The showpiece of a wall clock's gear display: a big, coarse-toothed wheel at the centre, in front of the finer gears. It drives nothing.

- It turns on a fixed brass sleeve, 9.75 mm in diameter, between a thrust flange (the datum) and a 14 mm washer 15.1 mm in front of it. End play 0.2 to 0.6 mm.
- It is turned by a 48-tooth gear, 3 mm thick, that shares its axis and lies flush with its rear end. That gear has a 15.1 mm hole with two flats 12.7 mm apart, and must be fixed to it.
- Clearances, from the flange: a motor shaft ends at 7.2 mm, at radius 54.4; pin heads reach 8.5 mm, from radius 72 outward; a clock hand sweeps at 23 mm.
- 2.1 rpm, with under 2 N mm to turn it, so keep it light.
- 20,000 a year.

Because it meshes with nothing, the teeth can be drawn for looks: 24 plain tapered ones, 9 mm wide at the root and 6.5 mm at the tip, out to 60 mm radius. The wheel is moulded in ABS, painted silver and gated on a tooth tip, away from the running faces.

A hub 14.7 mm long carries it with 0.4 mm of end play. The toothed disc starts 11 mm from the hub's rear end, nearly 4 mm in front of the motor shaft. The bore is 10 mm at the back and opens by half a degree a side, so the core pulls out.

The hub's last 3 mm has two flats 12.6 mm apart. They key the finer gear, and their shoulders locate it for cementing. The disc is 3 mm thick at its rim and 2.2 mm in the web, with six 27 mm holes to save weight. Three small dimples mark the web.

The part in FreeCAD (millimetres):

```python
"""Large gear. z points to the front along the axis. The hub's rear end is at z = -2.5; the thrust flange is at z = -2.7 when the end play is shared equally."""

import math

import FreeCAD as App
import Part
from FreeCAD import Vector

GEAR_Z = -2.5
GEAR_T = 3
WEB_T = 2.2
LARGE_TEETH, LARGE_TIP, LARGE_ROOT, LARGE_RIM, LARGE_TOOTH = 24, 60, 54.5, 51, (9.5, 6.5)  # a tooth's width 1 mm inside the root circle, and at the tip
LARGE_Z, LARGE_HOLES, LARGE_DIMPLES = 8.5, (6, 34, 27), (3, 39, 2)
LARGE_HUB, LARGE_TOP, LARGE_FLATS, LARGE_BORE = 15, 12.2, 12.6, 10

AXIS = Vector(0, 0, 1)


def large_gear_bore():
    length = LARGE_TOP - GEAR_Z
    radius = LARGE_BORE / 2
    return Part.makeCone(radius, radius + length * math.tan(math.radians(0.5)), length, Vector(0, 0, GEAR_Z))


def polar_cylinders(pattern, start, z, height):
    count, radius, diameter = pattern
    cylinder = Part.makeCylinder(diameter / 2, height, Vector(radius, 0, z))
    return [cylinder.rotated(Vector(), AXIS, start + i * 360 / count) for i in range(count)]


(foot, tip), bore = LARGE_TOOTH, large_gear_bore()

gear = Part.makeCylinder(LARGE_ROOT, GEAR_T, Vector(0, 0, LARGE_Z))
points = [
    Vector(LARGE_ROOT - 1, -foot / 2, LARGE_Z),
    Vector(LARGE_TIP, -tip / 2, LARGE_Z),
    Vector(LARGE_TIP, tip / 2, LARGE_Z),
    Vector(LARGE_ROOT - 1, foot / 2, LARGE_Z),
]
tooth = Part.Face(Part.makePolygon(points + points[:1])).extrude(Vector(0, 0, GEAR_T))
gear = gear.multiFuse([tooth.rotated(Vector(), AXIS, i * 360 / LARGE_TEETH) for i in range(LARGE_TEETH)])
gear = gear.removeSplitter()

holes = polar_cylinders(LARGE_HOLES, 0, LARGE_Z, GEAR_T)
web_top = LARGE_Z + WEB_T
recess = Part.makeCylinder(LARGE_RIM, GEAR_T, Vector(0, 0, web_top))
dimples = polar_cylinders(LARGE_DIMPLES, 90, web_top - 0.3, 0.3)
gear = gear.cut(Part.makeCompound(holes)).cut(recess).cut(Part.makeCompound(dimples))

hub_top = Part.makeCylinder(LARGE_HUB / 2, LARGE_TOP - web_top, Vector(0, 0, web_top))
hub_length = LARGE_Z - GEAR_Z - GEAR_T
hub = Part.makeCone(
    LARGE_HUB / 2,
    LARGE_HUB / 2 + hub_length * math.tan(math.radians(1)),
    hub_length,
    Vector(0, 0, GEAR_Z + GEAR_T),
)
# The cylinder's seam is turned into the part that the flats remove.
flats = Part.makeCylinder(LARGE_HUB / 2, GEAR_T, Vector(0, 0, GEAR_Z)).rotated(Vector(), AXIS, 90)
flats = flats.common(
    Part.makeBox(LARGE_HUB + 1, LARGE_FLATS, GEAR_T, Vector(-(LARGE_HUB + 1) / 2, -LARGE_FLATS / 2, GEAR_Z))
)

result = gear.fuse(hub_top).fuse(hub).fuse(flats).cut(bore).removeSplitter()
Part.show(result)
```
